Hollow motor shaft for a robot joint, 120 a year. It runs at 3,000 rpm, passes 1.5 N m to the reducer and takes 120 N of axial pull. Heights from the joint's output plane, mm:

- 16-20: seal, lip on 21
- 36-45: reducer cam, bore 24 with a flat 1 deep, bonded on, which holds it against the pull
- 49-56 and 82-89: bearings 25 x 37 x 7, inner rings 28.8 outside; the shaft holds them apart
- 56-78: magnet ring, bore 40, put on from the reducer's side
- 89-94: friction ring, bore 25.1
- 94-96: brake star, bore 24.2, free to slip
- 96-99.1: spring, 380 N
- 99.1-100.3: retaining ring, groove 22.9
- 101-106.6: encoder disc, bore 24 with a flat 1 deep

A tube of 18 outside stands inside the whole length and must not touch.

Everything that spins shares one axis, so I make one piece: turned from 42CrMo4, with the bearing seats and the seal's nose ground. Torque hardly matters. Even at the cam's flat, where 1.5 mm of wall remains, the shear is about 1,500 / (2 x 363 x 1.5) = 1.4 MPa. Steel is there for a seal track that lasts and seats that keep their size.

The bore is 19 mm, 0.5 mm clear of the tube all round. That leaves 1 mm of wall at the 21 mm nose, which carries only the seal's lip.

Diameters step up toward the middle, so every part slides on from its own end. The bearings stop at 28.4 mm shoulders, just under their inner rings' 28.8. The magnet ring is bonded on a 39.94 mm seat against a thin collar at 78. Beyond the rear bearing the same 25 mm seat guides the friction ring, then the shaft drops to 24 for star, spring and encoder.

CAD program (CadQuery, mm):

```python
"""Large rotor shaft."""

import cadquery as cq

FIT = 0.03
BOND = 0.06
ring_top, teeth_z, gear_top = 20, 35, 46
bearing, race = (25, 37, 7), 28.8
stack, stack_z, rotor_bore = 18, 58, 40
shaft_bore, end_d, flat, nose, seal_t = 19, 24, 1, 21, 4
wall = 91
clip = (27.8, 22.9, 1.2)
wave_fitted = 2
LIP = 2
STAR_Z = 3
BOARD_Z = 10
DISC_Z = 15
DISC_T = 0.6
CLIP_Z = 8


def broken(points):
    """A half section (r, z) in which a third number breaks that corner."""
    out = []
    for before, here, after in zip(points[-1:] + points[:-1], points, points[1:] + points[:1]):
        a, b, c = (cq.Vector(p[0], p[1]) for p in (before, here, after))
        out += [b + (p - b).normalized() * here[2] for p in (a, c)] if len(here) > 2 else [b]
    return [(p.x, p.y) for p in out]


rear_bearing_z = wall - LIP - bearing[2]
front_bearing_z = gear_top + 1 + wave_fitted
shaft_flats = [(teeth_z + 1, gear_top - 1), (wall + BOARD_Z, wall + DISC_Z + DISC_T)]
nose_z = ring_top - seal_t - 1
seat_end = wall + STAR_Z - 0.5
clip_groove = (wall + CLIP_Z, wall + CLIP_Z + clip[2] + 0.1)

(low, cam), (_, top) = shaft_flats
end, seat, step = (end_d - FIT) / 2, bearing[0] / 2 + 0.005, race / 2 - 0.2
rotor, bore = (rotor_bore - BOND) / 2, shaft_bore / 2
front, stop = front_bearing_z + bearing[2], stack_z + stack + 2

shaft_profile = [
    (bore, nose_z),
    (nose / 2, nose_z, 0.4),
    (nose / 2, low),
    (end, low + 0.5),
    (end, cam),
    (seat, cam, 0.3),
    (seat, front),
    (step, front),
    (step, front + 0.5),
    (rotor, front + 0.5, 0.4),
    (rotor, stop),
    (rotor + 2, stop),
    (rotor + 2, stop + 1.5),
    (step, stop + 1.5),
    (step, rear_bearing_z),
    (seat, rear_bearing_z),
    (seat, seat_end, 0.2),
    (end, seat_end),
    (end, top, 0.4),
    (bore, top),
]

shaft = cq.Workplane("XZ").polyline(broken(shaft_profile)).close().revolve(360, (0, 0, 0), (0, 1, 0))

groove = (
    cq.Workplane("XY", origin=(0, 0, clip_groove[0]))
    .circle((end_d + 1) / 2)
    .circle(clip[1] / 2)
    .extrude(clip_groove[1] - clip_groove[0])
)
shaft = shaft.cut(groove)

for z0, z1 in shaft_flats:
    shaft = shaft.cut(
        cq.Workplane("XY", origin=(end - flat, 0, z0)).box(5, end_d, z1 - z0, centered=(False, True, False))
    )

result = shaft
```
